Staff run a doner-cutting machine from a touchscreen on the front of its column, and this is the screen's housing. The column is 134 mm wide. On it stands a bracket with two level flanges, 195 mm apart over their outer faces, each with two M4 threads 84 mm apart and 12 mm from the column's face. The screen has a front of 104 × 130 mm, clips into a cut-out of 93 × 119 mm in 1.5 mm sheet, and reaches 26 mm back, with cables behind it. Separate side plates, 1.5 mm thick, close the ends flush with the column. Fat and wet cloths reach it daily. Quantity: 300 a year.

A single strip of 1.5 mm stainless 304, laser cut and folded four times, makes top, face and bottom. The screen's clips fix the thickness. The strip is 131 mm wide, so that with a 1.5 mm plate at each end it matches the column's 134 mm.

The inside height is 195.5 mm, to go over the bracket's flanges; two screws above and two below hold it, and its front stays free of heads. The flanges measure 195 mm; at that same height inside there would be no play, and a folded part can't be counted on to slip over them. The screws draw shut the 0.25 mm above and below. The side plates' designer is asked to make them 198.5 mm high instead of 198 mm, with 0.25 mm more at top and bottom, to match.

The face stands 55 mm off the column. Behind the screen's 26 mm that leaves 29 mm for cables. The flat part of the face is 151 mm high, so the 130 mm screen lies clear of the bends. Sloping strips join the face to top and bottom.

The model, in FreeCAD:

```python
"""Pod, where it sits in the machine: x to the right, y to the rear, z up from the counter. The column's front face is at y = -301."""

import math
import FreeCAD as App
import Part
from FreeCAD import Vector

SKIN = 1.5
BEND_RADIUS = {1: 1, 1.5: 1.5, 2: 2, 2.5: 2.5, 3: 4, 4: 5, 5: 6.5}
CLEAR = {3: 3.4, 4: 4.5, 5: 5.5, 6: 6.6, 8: 8.4}
COL_X = (-432, -298)
COL_Y = (-301, -131)
POD_Y, POD_Z, POD_FACE_Z = -356, (635.75, 834.25), (650, 804)  # 195.5 high inside, to slip over the bracket's 195
COL_MID = sum(COL_X) / 2
SCREEN_Z = 728


def pair(middle, pitch):
    return (middle - pitch / 2, middle + pitch / 2)


def path(points, r):
    """Lines through the points, with an arc of radius r in each corner between them."""
    edges, start = [], points[0]
    for before, p, after in zip(points, points[1:], points[2:]):
        a, b = (before - p).normalize(), (after - p).normalize()
        half = a.getAngle(b) / 2
        reach = r / math.tan(half)
        middle = p + (a + b).normalize() * (r / math.sin(half) - r)
        edges.append(Part.LineSegment(start, p + a * reach).toShape())
        edges.append(Part.Arc(p + a * reach, middle, p + b * reach).toShape())
        start = p + b * reach
    return edges + [Part.LineSegment(start, points[-1]).toShape()]


def shifted(points, by):
    """The same line, moved to its left, seen from +x."""
    left = [Vector(1, 0, 0).cross((b - a).normalize()) for a, b in zip(points, points[1:])]
    return [p + (m + n) * (by / (1 + m.dot(n))) for p, m, n in zip(points, left[:1] + left, left + left[-1:])]


def folded(span, points, t):
    """Sheet folded along the points (y, z), its thickness to their left, where all its bends turn."""
    r = BEND_RADIUS[t]
    outer = [Vector(span[0], y, z) for y, z in points]
    inner = shifted(outer, t)
    edges = path(outer, r + t)
    edges.append(Part.LineSegment(outer[-1], inner[-1]).toShape())
    edges += path(inner[::-1], r)
    edges.append(Part.LineSegment(inner[0], outer[0]).toShape())
    return Part.Face(Part.Wire(edges)).extrude(Vector(span[1] - span[0], 0, 0))


def inset(span, by):
    return (span[0] + by, span[1] - by)


POD_LINE = [(COL_Y[0], POD_Z[1]), (COL_Y[0] - 24, POD_Z[1]), (POD_Y, POD_FACE_Z[1]), (POD_Y, POD_FACE_Z[0]), (POD_Y + 24, POD_Z[0]), (COL_Y[0], POD_Z[0])]

pod = folded(inset(COL_X, SKIN), POD_LINE, SKIN)
screen = Part.makeBox(93, SKIN, 119, Vector(COL_MID - 93 / 2, POD_Y, SCREEN_Z - 119 / 2))
pod_screws = [
    Part.makeCylinder(CLEAR[4] / 2, 3, Vector(x, COL_Y[0] - 12, z))
    for x in pair(COL_MID, 84)
    for z in (POD_Z[0], POD_Z[1] - 3)
]

result = pod.cut([screen] + pod_screws)
Part.show(result)
```
